We need a soft edging for the upright edges of the panes in a popcorn cabinet. There are three panes with two upright edges each: 9,000 pieces a year.

The glass is 4 mm thick and 580 mm high, with ground edges. It stands in aluminium grooves 7 mm wide and 10 mm deep, and its edge stops 2.5 mm from the groove's floor. Similar edging along top and bottom adds 1.5 mm under the glass at each end and butts against this piece. Deck and ceiling are 585 mm apart.

The fitter edges the pane on the bench and slides it down into the posts, so the edging must stay on by itself. It meets warm steam, oil mist and detergent and must not rattle.

The edging has to grip the glass, fill the groove and still slide. I choose silicone, which stands warmth, oil mist and detergent. It is extruded and cut to 583 mm: the glass plus 1.5 mm at each end, and 2 mm less than the opening.

The section is a U, 10 mm deep, with 1.2 mm walls and a 1.5 mm floor. The glass sits 8.5 mm deep in it. With its edge 2.5 mm from the groove's floor, 1 mm stays free behind the channel.

Over the last 1.5 mm each wall has a lip that stands in by 0.2 mm. The free mouth is thus 3.6 mm for 4 mm glass, and the lips hold the edging on while the pane is handled. They spread the section from 6.4 to 6.8 mm, which leaves 0.2 mm in the 7 mm groove.

CAD program (OpenSCAD, mm):

```openscad
// Post channel.

$fn = 96;

GROOVE = 10;
DECK_Z = 79;
CEILING_Z = 664;
GLASS = 4;
PANE_PLAY = 2;
CHANNEL_WALL = 1.2;
CHANNEL_FLOOR = 1.5;
CHANNEL_LIP = [0.2, 1.5];  // on the glass it spreads to 6.8
CHANNEL_W = GLASS + 2 * CHANNEL_WALL;
GLAZED_H = CEILING_Z - DECK_Z - PANE_PLAY;

length = GLAZED_H;

module channel_profile() {
    difference() {
        translate([-CHANNEL_W / 2, 0])
            square([CHANNEL_W, GROOVE]);
        translate([-GLASS / 2, CHANNEL_FLOOR])
            square([GLASS, GROOVE - CHANNEL_FLOOR - CHANNEL_LIP[1]]);
        translate([-GLASS / 2 + CHANNEL_LIP[0], CHANNEL_FLOOR])
            square([GLASS - 2 * CHANNEL_LIP[0], GROOVE]);
    }
}

module channel() {
    linear_extrude(height = length, center = true)
        channel_profile();
}

channel();
```
